Two of these, 600 a year in all, let a clamping knob turn in a centrifuge lid without dragging the lid round. Both ride on the knob's 38 mm stem: the upper lies between the knob's 49 mm shoulder and a flat 70 mm across, and takes up to 700 N while turning; the lower sits in a 44 mm bore, between a ledge around the stem's 38.3 mm hole and a wire retaining ring 40.5 mm across, and only lifts the lid off its seal. They meet grease, detergent, 70% ethanol and steam at 121 °C.

One size serves both places, so the tighter one sets it. An outside of 43.5 mm drops into the 44 mm bore, and a 38.4 mm hole turns freely on the stem.

The ring has an area of π/4 × (43.5² − 38.4²) = 328 mm², so 700 N presses with 2.1 MPa. Carbon-filled PTFE carries that with less creep than the plain grade, slides with little friction even when the grease has been washed off, and withstands ethanol and steam.

It is a flat ring 1 mm thick, cut from sheet, with no features that would call for a mould.

The part in FreeCAD (millimetres):

```python
"""Thrust washer."""

import FreeCAD as App
import Part
from FreeCAD import Vector

BOSS_D = 43.9
SLEEVE_BORE_D = BOSS_D + 0.1
STEM_D = 38
WASHER_D, WASHER_BORE_D, WASHER_T = SLEEVE_BORE_D - 0.5, STEM_D + 0.4, 1

washer = Part.makeCylinder(WASHER_D / 2, WASHER_T)
washer = washer.cut(Part.makeCylinder(WASHER_BORE_D / 2, WASHER_T))

result = washer
Part.show(result)
```
